- Keeps sand out of the gear ring inside a pool cleaner's right front wheel. It stands still while the wheel turns.
- Datum: the wheel's axis and the body's side; distances run outboard.
- Axle collar, 19 mm across with flats 16.8 mm apart above and below, free from −4 to 2.5 mm. The body's opening round it is 24 mm wide.
- Wheel hub, 33 mm across, begins at 2.5 mm.
- Gear ring begins at 9.4 mm; its teeth point inward, with their tips at 75.6 mm radius, and its outside is 79.2.
- The tyre's lip, 82 mm in inner radius, begins at 7 mm.
- A drive shaft passes 72 mm behind the axis. Its toothed end, 10 mm across, must go through in assembly; its neck there is 6.3 mm.
- The owner should be able to hose out the teeth.
- Chlorinated water; no load but handling. 15,000 a year.

Sand must be kept from a turning ring without touching it, so the part is a dish with a labyrinth at its edge. Its brim stands 0.6 mm off the ends of the teeth. A skirt, 1.2 mm thick, laps 3 mm over the ring's outside with the same gap, and its 81 mm radius clears the tyre's lip by 1 mm.

The middle is flat and 0.6 mm from the wheel's hub, then a cone leads out to the brim. A 5 mm sleeve with two flats presses on the axle's collar, so no screw is needed and the dish can't turn.

A second sleeve lets the shaft through. Its hole is 10.8 mm for the toothed end, which leaves about 2.2 mm round the neck; some sand will pass there. High at the front, 35° of brim and skirt is left open for hosing.

It is moulded in acetal, 1.5 mm thick, which takes the press fit without cracking.

The model, in CadQuery:

```python
"""Right sand guard: the left one, mirrored. z runs outboard from its flat face toward the wheel, which lies 1.9 mm out from the body's side; x points to the rear and y down."""

import math

import cadquery as cq

DRAFT = 1.0
FINE_DRAFT = 0.6  # ribs, bores and long cores
TYRE_LIP = 2.4
HUB_END = -4.5
MODULE = 0.8
PINION_TEETH = 10
RING_TEETH = 190
RING_R, PINION_R = MODULE * RING_TEETH / 2, MODULE * PINION_TEETH / 2
RING_TIP, RING_ROOT, RING_WALL = RING_R - 0.45, RING_R + 1.5, 1.7
SHAFT_D = 10
SHAFT_HOLE_D = SHAFT_D + 0.6
AXLE_COLLAR_D = 19
AXLE_FLATS = 16.8


def drafted_pin(d, z, depth, draft):
    """A round pin on the drive shaft's axis, d wide at z, that narrows downward by the draft."""
    r = d / 2
    return cq.Workplane(obj=cq.Solid.makeCone(r, r - depth * math.tan(math.radians(draft)), depth,
                                              cq.Vector(RING_R - PINION_R, 0, z), cq.Vector(0, 0, -1)))


GUARD_Z = HUB_END - 0.6  # its face toward the wheel; like HUB_END and TYRE_LIP it is measured from the tyre's inner face, 7 mm out from the body's side
GUARD_FLAT_R, GUARD_BRIM_R, GUARD_T, GUARD_GAP, GUARD_HUB = 24, 62, 1.5, 0.6, 5
GUARD_DISH = TYRE_LIP - GUARD_GAP - GUARD_Z
GUARD_SKIRT_R, GUARD_SKIRT = RING_ROOT + RING_WALL + GUARD_GAP, (1.2, 3.6)
GUARD_R = GUARD_SKIRT_R + GUARD_SKIRT[0]
GUARD_WINDOW = (130, 165)  # high at the front, where the teeth face downward, they lie open and can be hosed out


def guard_hole():
    """The drive shaft's way through the sand guard."""
    return drafted_pin(SHAFT_HOLE_D + 0.2, GUARD_DISH, GUARD_DISH + GUARD_T, -FINE_DRAFT)


def window_outline(plane, grow):
    """The window's outline, with its sides and inner arc moved outward by grow."""
    start, end = (math.radians(angle) for angle in GUARD_WINDOW)
    inner, outer = RING_TIP - 1 - grow, 2 * GUARD_R

    def polar(r, angle):
        return r * math.cos(angle), r * math.sin(angle)

    turn_in, turn_out = math.asin(grow / inner), math.asin(grow / outer)
    return (
        plane.moveTo(*polar(inner, start - turn_in))
        .threePointArc(polar(inner, (start + end) / 2), polar(inner, end + turn_in))
        .lineTo(*polar(outer, end + turn_out))
        .lineTo(*polar(outer, start - turn_out))
        .close()
    )


def make_sand_guard():
    """A dish that closes the left front wheel. Its brim covers the ends of the teeth, its skirt laps round the gear ring, and a sleeve leads the shaft in.."""
    bore, brim, edge = AXLE_COLLAR_D / 2 - 0.04, GUARD_DISH - GUARD_T, GUARD_DISH + GUARD_SKIRT[1]
    dish = (
        cq.Workplane("XZ")
        .polyline([(0, -GUARD_HUB), (bore + 1.7, -GUARD_HUB), (bore + 1.8, -GUARD_T), (GUARD_FLAT_R, -GUARD_T), (GUARD_BRIM_R, brim), (GUARD_R, brim), (GUARD_R - 0.1, edge),
                   (GUARD_SKIRT_R + 0.1, edge), (GUARD_SKIRT_R, GUARD_DISH), (GUARD_BRIM_R, GUARD_DISH), (GUARD_FLAT_R, 0), (0, 0)])
        .close()
        .revolve(360, (0, 0), (0, 1))
    )
    sleeve = drafted_pin(SHAFT_HOLE_D + 3.4, brim, GUARD_DISH, DRAFT)
    axle = (
        cq.Workplane("XY").circle(bore).extrude(-GUARD_HUB)
        .intersect(cq.Workplane("XY").rect(AXLE_COLLAR_D, AXLE_FLATS).extrude(-GUARD_HUB))
    )
    height = edge - brim
    window = window_outline(cq.Workplane("XY", origin=(0, 0, brim)), 0)
    window = window_outline(window.workplane(offset=height), height * math.tan(math.radians(DRAFT))).loft(ruled=True)
    return dish.union(sleeve).cut(guard_hole()).cut(axle).cut(window)


result = make_sand_guard().mirror("XZ")
```
